Needed: the nut that turns a screw's rotation into the stroke of an actuator's rod. It moves 6,800 N, holds 8,800 N, and takes 20 N m of torque in grease. Distances run forward from its rear face.

- Screw: trapezoidal, 16 mm, three starts, pitch 4, lead 12, root 11.5.
- Tube round it: bore 34 mm, crossed by a keyway 24 wide and 34.2 high.
- Two plastic shoes run in the keyway, above and below. Each has a channel 18.7 wide with its floor 14.45 from the axis, and a 4.08 x 3 mm peg at 14 mm.
- Rod: internal M25 x 1, its end at 35 mm, behind it a 5 mm locking ring on the same thread.
- On one side the rear face pushes a strip's leg, 8 wide, that reaches in to 10.4 from the axis. A 2.9 mm screw tip stands 2.4 proud of it, 13.4 from the axis.
- Opposite, a 6 x 3 mm magnet at 14 mm.
- Length up to 55 mm.

Sliding on a steel screw under load calls for phosphor bronze. The nut is turned from both ends, its thread is cut with a stiff bar, and the head is milled.

The thread is 36 mm long, nine pitches. It bears on about 740 mm², so 6,800 N gives 9 MPa. Beyond it the bore opens to 17 mm, clear of the screw. Axial play in the thread is 0.15 mm.

The head is 28 mm long. Two ribs, 18.7 mm wide, fill the shoes' channels and pass the torque to them; 4 mm holes take the pegs. Two lobes of radius 15.8 stand between the ribs. One pushes the strip, with a slot 3 mm deep for the screw's tip, and the other holds the magnet in a 3.4 mm pocket.

The front carries M25 x 1 up to 49 mm, which leaves 14 mm in the rod. The weakest section is the thread's relief, 23.4 mm outside: 8,800 N on 216 mm² is 41 MPa.

The part in build123d (millimetres):

```python
"""Drive nut."""

import math
from build123d import *

TUBE_BORE = 34
KEYWAY = (24, 34.2)


def polar(r, degrees):
    return r * math.cos(math.radians(degrees)), r * math.sin(math.radians(degrees))


def slope(degrees):
    return math.tan(math.radians(degrees))


SCREW_D = 16
PITCH = 4
STARTS = 3
CREST = 1.4
FLANK = 15
LEAD = PITCH * STARTS
NUT_L = 49
NUT_HEAD_L = 28
NUT_MINOR = 12.3
NUT_MAJOR = 16.5
NUT_PLAY = 0.15
ROD_THREAD = (25, 1)
NUT_RELIEF, NUT_MOUTH, NUT_TRAPEZOID_L = (23.4, NUT_HEAD_L, 2), 17, 36  # nine pitches bear, at 9 MPa
NUT_LOBE_R, NUT_LOBE_W, NUT_BLEND, NUT_BLANK_R = 15.8, 11, 5.3, 16.9
NUT = [(NUT_MINOR / 2, 0), (NUT_BLANK_R, 0, 0.5), (NUT_BLANK_R, NUT_HEAD_L, 0.5), (ROD_THREAD[0] / 2, NUT_HEAD_L), (ROD_THREAD[0] / 2, NUT_L, 0.7), (NUT_MOUTH / 2, NUT_L, 0.3),
       (NUT_MOUTH / 2, NUT_TRAPEZOID_L), (NUT_MINOR / 2, NUT_TRAPEZOID_L)]
SHOE_PLAY = 0.15
SHOE_WALL = 2.5
SHOE_PEG = (4, 3)
SHOE_W, SHOE_TOP = KEYWAY[0] - 2 * SHOE_PLAY, KEYWAY[1] / 2 - SHOE_PLAY
NUT_RIB_W, NUT_RIB_TOP = SHOE_W - 2 * SHOE_WALL, SHOE_TOP - SHOE_WALL
NUT_MAGNET = (6, 3, NUT_HEAD_L / 2)  # for reed switches on the tube
MAGNET_X = NUT_MAGNET[1] + 0.4 - NUT_LOBE_R
STRIP_X = 17
STRIP_SCREW_X = 13.4
TIP_RELIEF = (5, 3)


def chamfered(profile):
    """(r, z) points of a profile whose corners may carry a chamfer as a third value."""
    points = []
    for k, (r, z, *size) in enumerate(profile):
        for other in (profile[k - 1], profile[(k + 1) % len(profile)]) if size else ():
            share = size[0] / math.dist((r, z), other[:2])
            points.append((r + (other[0] - r) * share, z + (other[1] - z) * share))
        points += [] if size else [(r, z)]
    return points


def half_section(profile):
    with BuildSketch(Plane.XZ) as section:
        Polygon(*chamfered(profile), align=None)
    return section.sketch


def groove(size, inside=False):
    """Section of a turned groove of size (diameter, place, width)."""
    d, z, width = size
    far = 0 if inside else d / 2 + 5
    return half_section([(d / 2, z), (far, z), (far, z + width), (d / 2, z + width)])


def drilled(places, d, start, end):
    """Blind holes along Z, with the drill's point beyond end."""
    depth = abs(end - start)
    hole = Solid.revolve(half_section([(0, 0), (d / 2, 0), (d / 2, depth), (0, depth + 0.3 * d)]).face(), 360, Axis.Z)
    return [Plane((x, y, start), x_dir=(1, 0, 0), z_dir=(0, 0, end - start)) * hole for x, y in places]


def threaded(major, minor, crest, start, end):
    """A right-hand trapezoidal thread from start to end; the middle of a crest lies on +X at z = 0."""
    step, rise = 360 / STARTS, 360 / LEAD
    half = lambda r: rise * (crest / 2 + (major / 2 - r) * slope(FLANK))
    radii, edges = [minor / 2 + (major - minor) / 2 * k / 4 for k in range(5)], []
    for k in range(STARTS):
        at = lambda r, angle: Vector(*polar(r, k * step + rise * start + angle), start)
        edges += [Edge.make_spline([at(r, side * half(r)) for r in radii]) for side in (-1, 1)]
        edges.append(Edge.make_three_point_arc(at(major / 2, -half(major / 2)), at(major / 2, 0), at(major / 2, half(major / 2))))
        edges.append(Edge.make_three_point_arc(at(minor / 2, half(minor / 2)), at(minor / 2, step / 2), at(minor / 2, step - half(minor / 2))))
    face, (turns, rest) = Face(Wire(edges)), divmod(end - start, LEAD)
    twisted = lambda length: Solid.extrude_linear_with_rotation(face, (0, 0, start), (0, 0, length), rise * length)
    turn = twisted(LEAD)
    lengths = [Pos(0, 0, k * LEAD) * turn for k in range(int(turns))] + ([Pos(0, 0, turns * LEAD) * twisted(rest)] if rest > 0.01 else [])
    sides = [f for piece in lengths for f in piece.faces() if f.geom_type != GeomType.PLANE]
    return Solid(Shell([face, *sides, lengths[-1].faces().filter_by(GeomType.PLANE).sort_by(Axis.Z)[-1]]))


def both_sides(shape):
    return [shape, shape.mirror(Plane.XZ)]


def nut_key():
    """The section of the nut's head: a rib for each shoe, a lobe for the magnet, and one that pushes the switch strip."""
    with BuildSketch() as key:
        Circle(NUT_LOBE_R)
        Rectangle(TUBE_BORE, NUT_LOBE_W, mode=Mode.INTERSECT)
        Rectangle(NUT_RIB_W, 2 * NUT_RIB_TOP)
        fillet(key.vertices().sort_by_distance((0, 0))[:4], NUT_BLEND)
    return key.sketch


d, _, z = NUT_MAGNET
crest = CREST + NUT_PLAY - (NUT_MAJOR - SCREW_D) * slope(FLANK)
peg_hole = Plane.XZ * drilled([(0, z)], SHOE_PEG[0], -NUT_RIB_TOP, SHOE_PEG[1] + 0.5 - NUT_RIB_TOP)[0]
with BuildPart() as nut:
    revolve(half_section([(0, 0), *NUT[1:-1], (0, NUT_TRAPEZOID_L)]), axis=Axis.Z)
    revolve(groove(NUT_RELIEF), axis=Axis.Z, mode=Mode.SUBTRACT)
    with BuildSketch():
        Circle(TUBE_BORE)
        add(nut_key(), mode=Mode.SUBTRACT)
    extrude(amount=NUT_HEAD_L, mode=Mode.SUBTRACT)
    add([Plane.YZ * drilled([(0, z)], d + 0.1, -NUT_LOBE_R, MAGNET_X)[0], *both_sides(peg_hole)], mode=Mode.SUBTRACT)
    with BuildSketch():
        SlotCenterPoint((STRIP_X, 0), (STRIP_SCREW_X, 0), TIP_RELIEF[0])
    extrude(amount=TIP_RELIEF[1], mode=Mode.SUBTRACT)
    add(threaded(NUT_MAJOR, NUT_MINOR, crest, -1, NUT_TRAPEZOID_L + 1), mode=Mode.SUBTRACT, clean=False)

result = nut.part
```
